Behind the shoulder tower of a welding robot stand a motor and a battery card that need a removable cover against spatter and dust, IP54.

Datum: the waist axis at deck level, x forward, z up. The deck is round and flat out to radius 155, then slopes gently down to its edge at 168. It has M5 threads at (−38, ±142) and (−108, ±100). The motor is 80 square, centred at (−75, 0) and 128 high. The card's bracket is an angle of 3 mm sheet and spans x −134 to −22: its foot lies at y 42 to 72, and its upright, at y 42 to 45, is 127 high; AA cells sit on the card's left face, above the foot.

Cables enter from the tower, whose back wall stands at x = −12 and leans back 1.5°. It is open from y −68 to 62 and up to z = 142. A 5 mm foam strip frames that opening on three sides, and the cover must squeeze it. The rim is bedded in silicone on the deck. Nothing may overhang the deck, as the turret swings past cables. 2,000 a year.

A double-curved shell with a large window, 2,000 times a year, suits injection moulding. The plastic is flame-retardant PC-ABS because spatter lands on it; the wall is 3 mm.

The foot is a D-shaped step of radius 157 and 32 high, which takes in all four screws. The outermost 2 mm of its rim stand half a millimetre above the deck's slope, and the silicone fills that. Above it a dome 160 wide rises to 166, about 20 mm clear of the motor. Its back is round about the waist axis, like the deck, which keeps it over the rim.

The front face follows the tower's lean and leaves roughly 4 mm for the 5 mm foam at the sides. The window is 134 wide at the deck and 142 high. Its sides lean 3°, so core and cavity can shut off against each other without a slide. The dome's sides lean 1.5° for release. The M5 heads sit in wells that open outward, with 3 mm of plastic under them.

The part in CadQuery (millimetres):

```python
"""Turret hood. The origin lies on the waist axis, 220 below the deck."""

from math import acos, atan2, cos, pi, radians, sin, tan
import cadquery as cq

CLEAR, SINK = 5.5, 10  # M5
COVER_WALL = 3
GASKET_T = 1
COVE = COVER_WALL / 2  # radius of a moulding's inside corners
TURRET_DECK = 220
HOOD_R, HOOD_STEP, HOOD_HALF = 157, 32, 80
HOOD = [(-200, -22, 16), (-29, -22, 14), (-33, 152, 14), (-103, 112, 40)]  # side outline, from the deck up
HOOD_BACK, HOOD_BACK_ROUND = [(155, -10), (150, 180)], 20  # radius and height of the dome's back: it is round like the deck, so that the whole rim lies on it
HOOD_BOLTS = [(x, y * s) for x, y in [(-38, 142), (-108, 100)] for s in (1, -1)]
HOOD_WINDOW_Y, HOOD_WINDOW_H, HOOD_WINDOW_LEAN = (-70, 64), 142, 3  # it faces the open back of the tower, and its sides lean for the mould's shut-off


def rounded(x0, x1, y0, y1, r):
    return [(x0 + r, y0 + r, r), (x1 - r, y0 + r, r), (x1 - r, y1 - r, r), (x0 + r, y1 - r, r)]


def outline(circles, inset=0):
    """The wire of a band laid anticlockwise round circles (x, y, r)."""
    circles = [(cq.Vector(x, y), r - inset) for x, y, r in circles]
    pairs = list(zip(circles, circles[1:] + circles[:1]))
    angles = [atan2((b - a).y, (b - a).x) - acos(round((r - s) / (b - a).Length, 12)) for (a, r), (b, s) in pairs]

    def way(angle):
        return cq.Vector(cos(angle), sin(angle))

    edges = []
    for k, ((a, r), (b, s)) in enumerate(pairs):
        sweep = (angles[k] - angles[k - 1]) % (2 * pi)
        edges.append(cq.Edge.makeThreePointArc(*(a + way(angles[k - 1] + sweep * t) * r for t in (0, 0.5, 1))))
        start, end = a + way(angles[k]) * r, b + way(angles[k]) * s
        if (end - start).Length > 0.001:
            edges.append(cq.Edge.makeLine(start, end))
    return cq.Wire.assembleEdges(edges)


def slab(circles, levels, place=cq.Location(), low=0, high=0):
    """An upright body through an outline at levels (height, inset), with the edges of its two end faces rounded."""
    wires = [outline(circles, inset).moved(place * cq.Location((0, 0, h))) for h, inset in levels]
    body = cq.Workplane(obj=cq.Solid.makeLoft(wires, True))
    if low:
        body = body.faces("<Z").edges().fillet(low)
    if high:
        body = body.faces(">Z").edges().fillet(high)
    return body


def blend(cover, parts, radius):
    """Round the seam between the parts of a cover, except on the rim that the screws hold down."""
    old = cq.Compound.makeCompound([e for part in parts for e in part.edges().vals()])

    def on_seam(edge):
        middle = edge.positionAt(0.5)
        return middle.z > TURRET_DECK + GASKET_T and old.distance(cq.Vertex.makeVertex(*middle.toTuple())) > 0.01

    return cover.edges().filter(on_seam).fillet(radius)


def scallops(cover, wall):
    """Wells round the screws at the cover's rim, each open to one side."""
    r, floor = SINK / 2 + 1 + wall, COVER_WALL - 2 * wall
    for x, y in HOOD_BOLTS:
        place = cq.Location(cq.Plane(origin=(x, y, TURRET_DECK), xDir=(x, y, 0), normal=(0, 0, 1)))
        well = slab([(0, 0, r), (12, 0, r + 2)], [(floor, 0), (floor + 45, -1.5)], place, low=COVE)
        before, cover = cover, cover.cut(well)
        if wall:
            cover = blend(cover, [before, well], COVE)
    return cover


def hood_form(wall=0):
    x, y = (HOOD_R - 14) * cos(radians(102)), (HOOD_R - 14) * sin(radians(102))
    base = slab(
        [(0, 0, HOOD_R), (x, -y, 14), (x, y, 14)],
        [(0, wall), (HOOD_STEP - wall, 1 + wall)],
        cq.Location((0, 0, TURRET_DECK)),
        high=8 - wall,
    )

    sides = [
        outline(HOOD, wall).moved(cq.Location((0, s * (HOOD_HALF - wall), TURRET_DECK), (1, 0, 0), 90 + 1.5 * s))
        for s in (1, -1)
    ]
    back = (
        cq.Workplane("XZ", origin=(0, 0, TURRET_DECK))
        .polyline([(0, HOOD_BACK[0][1]), *[(r - wall, z) for r, z in HOOD_BACK], (0, HOOD_BACK[1][1])])
        .close()
        .revolve(360, (0, 0), (0, 1))
    )
    dome = (
        cq.Workplane(obj=cq.Solid.makeLoft(sides, True))
        .intersect(back)
        .faces("%CONE").edges(">Z").fillet(HOOD_BACK_ROUND - wall)
    )
    dome = (
        dome.faces("<Y or >Y").edges()
        .filter(lambda e: e.Center().z > TURRET_DECK)
        .fillet(10 - wall)
        .cut(cq.Workplane("XY").box(500, 500, TURRET_DECK, centered=(True, True, False)))
    )

    hood = blend(base.union(dome), [base, dome], COVE + wall)
    return scallops(hood, wall)


def hood_window():
    return slab(
        rounded(-50, 10, *HOOD_WINDOW_Y, 12),
        [(TURRET_DECK, 0), (TURRET_DECK + HOOD_WINDOW_H, HOOD_WINDOW_H * tan(radians(HOOD_WINDOW_LEAN)))],
        high=COVER_WALL,
    )


bolt_holes = (
    cq.Workplane("XY", origin=(0, 0, TURRET_DECK - 1))
    .pushPoints(HOOD_BOLTS)
    .circle(CLEAR / 2)
    .extrude(COVER_WALL + 2)
)

result = hood_form().cut(hood_form(COVER_WALL)).cut(hood_window()).cut(bolt_holes)
```
